Each machine takes two of these, so 120 a year. They stop wafers from sliding back off the rods that carry them.

Datum: the front edge of a column's inner face, at its foot. The column is 22 mm deep, and widens rearward to 46 mm at its foot. It has two M3 threads in this face, 17.5 mm behind its front, at 28 and 138 mm up. The 25 wafers lie level from 7 to 160 mm up. They are 200 mm across, and their centre is 107 mm ahead of the datum and 69 mm inward of it. In normal running they must not touch the stop, and the gap has to be adjustable by at least 1.5 mm each way.

A hard start can press the batch against both stops with 21 N. The stop touches bare wafer edges in a cleanroom, so it must neither scratch nor hold a charge. Height available: from the foot up to 175 mm.

Wafer edges chip on metal, so the stop is acetal, in an antistatic grade. I cut it from 5 mm sheet in one set-up; the sheet's own faces need no work.

It lies flat on the column's inner face, and its edge faces the wafers. At the stop's inner side, 64 from the middle, a wafer's edge is 107 - √(100² - 64²) = 30.2 ahead of the column. The stop reaches 28, which leaves 2.2.

Two slots, 7 long and 3.6 wide, let it slide 2 each way on M3 screws, so the gap can be set from 0.2 to 4.2.

Its height of 162 covers all the wafers, with a margin at both ends. Half of 21 N pushes it along its slots, which the two clamped screws prevent. The wafers' round edges also press it outward, against the column. Corners are rounded to 3.

CAD program (build123d, mm):

```python
"""Backstop. Stands just behind the wafers' edges; its slots set the gap.

Drawn lying flat: x runs to the rear from the column's front, y runs up from 83 above its foot, and z = 0 is the middle of the sheet's thickness.
"""

from build123d import *

CUT = Mode.SUBTRACT
COLUMN_D = 22
BACKSTOP_T = 5
BACKSTOP_REACH = 28
BACKSTOP_L = 162
BACKSTOP_Z = 83
BACKSTOP_SCREWS = (17.5, 110)


def rectangle(xs, ys, radius=0, mode=Mode.ADD):
    with Locations((sum(xs) / 2, sum(ys) / 2)):
        size = abs(xs[1] - xs[0]), abs(ys[1] - ys[0])
        RectangleRounded(*size, radius, mode=mode) if radius else Rectangle(*size, mode=mode)


BACKSTOP_HOLES = [(BACKSTOP_SCREWS[0], BACKSTOP_Z + side * BACKSTOP_SCREWS[1] / 2) for side in (-1, 1)]

with BuildPart() as part:
    with BuildSketch():
        rectangle((-BACKSTOP_REACH, COLUMN_D + 3), (-BACKSTOP_L / 2, BACKSTOP_L / 2), 3)
        with Locations(*[(y, z - BACKSTOP_Z) for y, z in BACKSTOP_HOLES]):
            SlotOverall(7, 3.6, mode=CUT)
    extrude(amount=BACKSTOP_T / 2, both=True)

result = part.part
```
